In the swing drive of a six-axis robot arm, this part carries a servo motor's torque to a gear of 108 teeth, module 3, whose axis lies 195 mm away. Measured from the motor's mounting face, the 35 mm motor shaft reaches 70 mm and has an M12 thread in its end and a 10 mm key whose top is 20.5 mm from the axis; the housing holds a sealed ball bearing 55 x 90 x 18 between 92 and 110 mm, and the large gear's teeth lie between 183 and 205 mm. The motor gives 30 N m, 83 at peak, at up to 2,900 rpm, reversing all day, with the teeth in grease. 3,000 are needed a year.

The centre distance settles the teeth: 2 x 195 / 3 - 108 = 22. At 33 mm pitch radius 30 N m gives a tooth force of 970 N, and 194 mm out it would bend the motor's shaft with 188 N m. So the pinion is one long sleeve with a ground 55 mm journal for the bearing on the way.

It is turned from 16MnCr5 bar, hobbed and case-hardened; only bore and journal are ground. The neck behind the teeth is 58 mm, just under the 58.5 mm root circle, so the hob runs out freely. As the bearing's shoulder it is too low: it stands 1.5 mm over the journal, and a 0.4 mm chamfer and the 1.1 mm corner of the bearing's ring would leave no flat to bear on. So the ring bears on a collar of 62 mm from 110 to 115 mm, where 61 is the least for this bearing; the hob still runs out well short of it. The teeth run from 182 to 213 mm and cover the large gear's whole width.

The 35 mm bore takes the motor's shaft and key, with 6.2 mm of wall left over the keyway. The keyway ends at 64 mm, and in a plain bore the slotting tool would have no room to run out there. So the bore has a 43 mm groove from there to its floor at 70 mm, which leaves 5.5 mm of wall. A 14 mm hole leads an M12 draw bolt through the middle, and its head sinks into a 21 mm counterbore in the toothed end.

The part in CadQuery (millimetres):

```python
"""J1 pinion."""

import math
import cadquery as cq


def polar(radius, angle):
    return radius * math.cos(math.radians(angle)), radius * math.sin(math.radians(angle))


JOURNAL_FIT = 0.01  # k5 journals


def line(start, steps, edge, out):
    points, z = [], start
    for k, (d, end) in enumerate(steps):
        r, cut = d / 2, d / 2 - out * edge
        first = k == 0 or out * (d - steps[k - 1][0]) > 0.1
        last = k == len(steps) - 1 or out * (d - steps[k + 1][0]) > 0.1
        points += [(cut, z), (r, z + edge)] if first else [(r, z)]
        points += [(r, end - edge), (cut, end)] if last else [(r, end)]
        z = end
    return points


def turned(start, outside, inside, edge=0.5):
    """A turned body: from start along z, steps of (diameter, end) outside and inside; its edges are chamfered."""
    corners = line(start, outside, edge, 1) + line(start, inside, edge, -1)[::-1]
    return cq.Workplane("XZ").polyline(corners).close().revolve(360, (0, 0), (0, 1))


J1_MODULE, J1_TEETH = 3, (108, 22)
J1_PINION_BEARING = 92  # from the motor's face; with it the tooth force of 970 N bends the motor's shaft by only 20 N m
# The collar of 62 is the bearing's shoulder, and the slotting tool runs out in the groove of 43
J1_PINION = (
    J1_MODULE,
    J1_TEETH[1],
    turned(
        12,
        [(54, J1_PINION_BEARING), (55 + JOURNAL_FIT, 110), (62, 115), (58, 182), (72, 213)],
        [(35, 64), (43, 70), (14, 199), (21, 213)],
        0.4,
    ),
    (182, 213),
    (10, 20.8, 12, 64),
)


def keyway(width, top, start, end):
    return cq.Workplane("XY", origin=(0, 0, start)).box(top, width, end - start, centered=(False, True, False))


def tooth_flank(module, teeth, backlash):
    """Three points (radius, half the tooth's angle) of a 20 degree involute, from root or base circle to past the tip."""
    pitch = module * teeth / 2
    base = pitch * math.cos(math.radians(20))
    involute = lambda r: math.tan(math.acos(base / r)) - math.acos(base / r)
    low, high = max(base, pitch - 1.25 * module), pitch + 1.05 * module
    return [
        (r, math.degrees((math.pi * module / 2 - backlash) / (2 * pitch) + involute(pitch) - involute(r)))
        for r in (low, low + 0.4 * (high - low), high)
    ]


BACKLASH = 0.15


def spur(module, teeth, blank, band, key):
    """A spur gear: its blank, the band of z that has teeth, and a keyway (width, distance from the axis, z0, z1)."""
    flank = tooth_flank(module, teeth, BACKLASH)
    root, step = module * (teeth / 2 - 1.25), 360 / teeth
    sides = [[polar(r, a) for r, a in flank], [polar(r, step - a) for r, a in flank]]
    feet = [polar(root, flank[0][1]), polar(root, step - flank[0][1])]

    gap = (
        cq.Workplane("XY", origin=(0, 0, band[0]))
        .moveTo(*sides[0][0])
        .threePointArc(sides[0][1], sides[0][2])
        .lineTo(*polar(flank[2][0] + 1, step / 2))
        .lineTo(*sides[1][2])
        .threePointArc(sides[1][1], sides[1][0])
        .lineTo(*feet[1])
        .lineTo(*feet[0])
        .close()
        .extrude(band[1] - band[0])
        .val()
    )
    gaps = cq.Workplane("XY").polarArray(0, 0, 360, teeth).eachpoint(lambda place: gap.moved(place))
    return blank.cut(gaps).cut(keyway(*key))


result = spur(*J1_PINION)
```
